Before a stator winding machine cuts its copper wire, a sprung jaw must press the wire against a hardened anvil. Design that jaw.

It slides in a ram, in a bore of 9 mm diameter and 45 mm depth. Measured from the ram's front face, the clamping face rests 9 mm ahead. The spring bears on the jaw's tail 15 mm behind, with 90 N at rest and 16 N/mm more. A 3 mm pin, fixed in the ram, crosses the edge of the bore 10.5 mm behind, its centre 4.2 mm off the axis. It must keep the jaw in.

The ram moves 15 mm and the jaw meets the anvil after 12, so it is pushed back 3 mm plus the wire: 0.6 mm now, 1.2 mm later. The wire crosses a channel 12 mm high and may lie at any height in it. A blade passes 9 mm to one side of the axis. The 0.6 mm wire pulls with 14 N.

120 a year.

All the shapes are round, so the jaw is turned, from O1 tool steel. It is hardened because it closes on a hardened anvil at every cut, and its stem is ground to 8.9 mm to slide in the 9 mm bore.

The face is 11.6 mm across, 0.2 mm short of the channel at top and bottom. A face no wider than the stem would miss a wire lying within 1.5 mm of the channel's floor or top. It also stays 3 mm from the blade.

Just ahead of the jaw's tail, a neck 5 mm thick and 8 mm long passes the pin. With 1.2 mm wire the jaw retreats 4.2 mm; the pin takes 3 mm, and 0.8 mm is spare. The 4 mm thick face keeps the same 0.8 mm from the ram.

On 0.6 mm wire the spring gives 90 + 3.6 x 16 = 148 N. With a friction of 0.1 on both sides that holds 30 N, twice the wire's pull. A small groove under the face lets the grinding wheel run out.

The model, in OpenSCAD:

```openscad
// Gripper jaw. Its face is almost as high as the wire's channel, and pins the wire to the anvil 2 mm before the cut; a pin in its neck keeps it in the ram.
// z = 0 is the jaw's tail, at rest 15 mm behind the ram's front face, and z points to the anvil

$fn = 96;

RELIEF_W = 1.5;
RELIEF_T = 0.3;
HARD_R = 0.5;  // in the inside corners of hardened pieces
JAW_YS = [42, 66];  // tail and clamping face at rest, where the ram's front face is at 57
JAW_D = 9;
JAW_PLAY = 0.1;
JAW_HEAD = 3;
JAW_FACE = [11.6, 4];
JAW_NECK = [5, 8];
EDGE = 0.3;  // chamfer at the head, round at the face

long = JAW_YS[1] - JAW_YS[0];
stem = (JAW_D - JAW_PLAY) / 2;
face = JAW_FACE[0] / 2;
neck = JAW_NECK[0] / 2;
neck_end = JAW_HEAD + JAW_NECK[1];

// Points of a quarter arc about centre, from angle start to angle end.
function arc(centre, radius, start, end, steps = $fn / 4) =
    [for (i = [0 : steps])
        let (a = start + (end - start) * i / steps)
        centre + radius * [cos(a), sin(a)]];

// Corners of the groove between a journal and its shoulder at z, which lies toward way.
function relief(radius, z, way) = [
    [radius, z - way * RELIEF_W],
    [radius - RELIEF_T, z - way * RELIEF_W],
    [radius - RELIEF_T, z]
];

rotate_extrude()
    polygon([
        [0, 0],
        [stem - EDGE, 0],
        [stem, EDGE],
        [stem, JAW_HEAD],
        each arc([neck + HARD_R, JAW_HEAD + HARD_R], HARD_R, 270, 180),
        each arc([neck + HARD_R, neck_end - HARD_R], HARD_R, 180, 90),
        [stem, neck_end],
        each relief(stem, long - JAW_FACE[1], 1),
        [face, long - JAW_FACE[1]],
        each arc([face - EDGE, long - EDGE], EDGE, 0, 90),
        [0, long]
    ]);
```
